- Job: close either end of an air-filled electronics can, and pass its cables.
- Can: 280 mm outside, with a seal seat 250 mm in bore and 20 mm deep. Its end face has eight M6 threads on a 265 mm circle, the first at 22.5°.
- Cables: six M16 × 1.5 bulkhead connectors on a 180 mm circle, each with 20 mm of thread.
- Inside, from the cap's centre: a tray screws on with M6 at (±45, −27), and an earth lead at (0, 100). One cap must suit both ends.
- Pressure: 60 bar of sea water outside, 90 bar on test.
- Need: twelve a year.

Sea pressure bends the cap inward, so thickness comes first. A 22 mm flange and an 18 mm spigot make 40 mm of solid 6061-T6. At 90 bar the centre sees 1.24 × 9 × (125 / 40)² = 109 MPa. Doubling that for a hole's edge gives 218 MPa, still under the alloy's 240 MPa yield.

The cap is turned from plate, then drilled and tapped. The spigot has 0.05 mm of radial clearance. Its groove is 6.5 mm wide and leaves 4 mm for a 5 mm O-ring, a squeeze of 20%. The sea pushes the flange onto the can, so eight M6 screws only have to hold it in air.

The inner threads are blind, so they open no leak path. Both ends get the same drilling, which saves a second part. Hard anodising, 50 µm thick, protects the seal faces from salt water. It also insulates, so the earth lead's thread and a 16 mm circle round it must be masked first and stay bare; otherwise the cap may not be earthed.

CAD program (build123d, mm):

```python
"""End cap."""

from math import acos, cos, radians, sin, tan
from build123d import *

CAN_R = 140
CAN_SEAT_R = 125
CAP_T = 22
SPIGOT_L = 18
CAN_BOLT_R = 132.5
CONNECTOR_R = 90
CHASSIS_HOLES, EARTH_AT = [(-45, -27), (45, -27)], (0, 100)
PITCH = {3: 0.5, 4: 0.7, 5: 0.8, 6: 1, 8: 1.25, 10: 1.5, 12: 1.75, 16: 2, 20: 2.5}
CLEAR = {3: 3.4, 4: 4.5, 5: 5.5, 6: 6.6, 8: 9, 10: 11, 12: 13.5, 16: 17.5}
DOWN = (0, 0, -1)


def path(corners, closed=True):
    """Lines through corners (x, y), rounded where a corner is (x, y, radius)."""
    spots, ends = [Vector(c[0], c[1]) for c in corners], []
    for k, (corner, spot) in enumerate(zip(corners, spots)):
        if len(corner) < 3:
            ends.append([spot])
            continue
        back, on = (spots[k - 1] - spot).normalized(), (spots[(k + 1) % len(spots)] - spot).normalized()
        half, radius = acos(back.dot(on)) / 2, corner[2]
        ends.append([spot + back * radius / tan(half), spot + (back + on).normalized() * radius * (1 / sin(half) - 1), spot + on * radius / tan(half)])
    edges = []
    for k, end in enumerate(ends):
        edges += [Edge.make_three_point_arc(*end)] if len(end) == 3 else []
        after = ends[(k + 1) % len(ends)][0]
        if (closed or k < len(ends) - 1) and (after - end[-1]).length > 1e-6:
            edges.append(Edge.make_line(end[-1], after))
    return Wire(edges)


def upward(face):
    return face if face.normal_at().Z > 0 else -face


def outline(corners):
    return upward(Face(path(corners)))


def profile(corners):
    """Corners (radius, z) as a sketch to revolve about Z."""
    return Plane.XZ * outline(corners)


def tapped(d, depth, pitch=None):
    """A blind thread from z = 0 down, drilled three pitches deeper."""
    pitch = pitch or PITCH[d]
    core, foot = round(d - pitch + 0.01, 1) / 2, -depth - 3 * pitch
    return Solid.revolve(profile([(0, 3), (d / 2, 3), (d / 2, -depth), (core, -depth), (core, foot), (0, foot - 0.6 * core)]), 360, Axis.Z)


def sink(tool, places):
    with Locations(*places):
        add(tool, mode=Mode.SUBTRACT)


def holes(d, places):
    """Holes along Z through the piece in hand."""
    with Locations(*places):
        Hole(d / 2)


def circle_of(radius, count, start=0, z=0):
    return [Pos(radius * cos(radians(a)), radius * sin(radians(a)), z) for a in (start + 360 * k / count for k in range(count))]


def aim(at, way, x=None):
    """A place at a point, with its Z along way."""
    return Plane(at, x_dir=x, z_dir=way).location


def cap_blank():
    """Flange and spigot, with the groove for a 5 mm O-ring."""
    spigot, groove = CAN_SEAT_R - 0.05, CAN_SEAT_R - 4
    revolve(profile([(0, -SPIGOT_L), (spigot - 1, -SPIGOT_L), (spigot, 1 - SPIGOT_L), (spigot, -13), (groove, -13), (groove, -6.5), (spigot, -6.5), (spigot, 0),
                     (CAN_R, 0), (CAN_R, CAP_T - 1), (CAN_R - 1, CAP_T), (0, CAP_T)]), Axis.Z)
    holes(CLEAR[6], circle_of(CAN_BOLT_R, 8, 22.5))


with BuildPart() as part:
    cap_blank()
    holes(16, circle_of(CONNECTOR_R, 6))
    sink(tapped(6, 14), [aim((x, y, -SPIGOT_L), DOWN) for x, y in (*CHASSIS_HOLES, EARTH_AT)])

result = part.part
```
